- Removable panel that closes the middle of a robot's end, over battery and switches.
- Datum: x from the middle, y outward from the robot's centre, z from the floor.
- Corner covers begin at x = ±222. The cover below ends at z = 173, the lip above begins at z = 286.
- Safety scanners, with their axes at y = 590, need z = 185 to 210 free outside y = 584, save for the heads of this panel's two M6 button-head screws, 3.3 mm high.
- The battery's handle reaches y = 586 above z = 230. The panel's outer face there is to be at y = 626.
- M6 threads at x = ±166, z = 190, in lugs whose face is y = 582.
- Separate hooks on its back need 4 mm of lift.
- A light strip on its lower part has an 8 mm socket at x = 192, z = 180.5.
- 600 a year; IP52 with foam tape.

The scanners want the lower part set back, and the battery's handle wants the upper part set out. A Z-section gives both: a lower leg on the lugs with its face at y = 584, a ledge at z = 217, and an upper panel at y = 626.

I laser-cut it from 2 mm 5052-H32 and bend it twice. This alloy takes the 2 mm inside radius, and the two bends stiffen a panel 442 mm long.

It stops 1 mm short of each corner cover and 1 mm above the cover below. The top edge is at z = 281, so the 5 mm under the lip allows the 4 mm lift off the hooks.

Two 6.6 mm holes take the screws. Their heads reach y = 587.3, 2.7 mm short of the scanners' axes; a taller head won't do here. An 8.5 mm hole lets the strip's socket through, so its lead unplugs from behind.

The model, in FreeCAD:

```python
"""End hatch."""

import FreeCAD as App
import Part
from FreeCAD import Vector

LIP_Z = 286
END_Y = 626
CORE_Y = 584
SEAM_X = 222
LEDGE_Z = 173
HATCH_Z = 217
GAP = 1  # between covers
HATCH_T = 2
HATCH_SCREW_Z = 190
END_LUG = 166
HATCH_LIFT = 5
END_STRIP_LEAD = 192
STRIP_Z = 180.5
STRIP_SOCKET = (8, 12)
CLEAR = {3: 3.4, 4: 4.5, 5: 5.5, 6: 6.6, 8: 9, 10: 11, 12: 13.5}  # ISO 273 medium
SIDES = (1, -1)


def rod(d, start, way, length):
    return Part.makeCylinder(d / 2, length, Vector(*start), Vector(*way))


def round_bends(shape, corners, r):
    """Round the edges along x that pass through the (y, z) corners."""
    edges = [
        e
        for e in shape.Edges
        if any(
            e.BoundBox.YLength < 1e-3
            and e.BoundBox.ZLength < 1e-3
            and abs(e.CenterOfMass.y - y) < 1e-3
            and abs(e.CenterOfMass.z - z) < 1e-3
            for y, z in corners
        )
    ]
    return shape.makeFillet(r, edges)


def hatch_fold(face, wall, length):
    t = HATCH_T
    top = LIP_Z - HATCH_LIFT
    bottom = LEDGE_Z + GAP
    inner = [(face - t, HATCH_Z + t), (wall, HATCH_Z)]
    outer = [(face, HATCH_Z), (wall - t, HATCH_Z + t)]
    points = [
        (face - t, top),
        (face, top),
        outer[0],
        inner[1],
        (wall, bottom),
        (wall - t, bottom),
        outer[1],
        inner[0],
    ]
    outline = [Vector(-length / 2, y, z) for y, z in points]
    section = Part.Face(Part.makePolygon(outline + outline[:1]))
    sheet = section.extrude(Vector(length, 0, 0))
    sheet = round_bends(sheet, inner, t)
    return round_bends(sheet, outer, 2 * t)


face = END_Y
wall = CORE_Y
half = SEAM_X
lug = END_LUG
lead = END_STRIP_LEAD

part = hatch_fold(face, wall, 2 * (half - GAP))
for s in SIDES:
    part = part.cut(rod(CLEAR[6], (s * lug, wall + 1, HATCH_SCREW_Z), (0, -1, 0), 5))
part = part.cut(rod(STRIP_SOCKET[0] + 0.5, (lead, wall + 1, STRIP_Z), (0, -1, 0), 5))

result = part
Part.show(result)
```
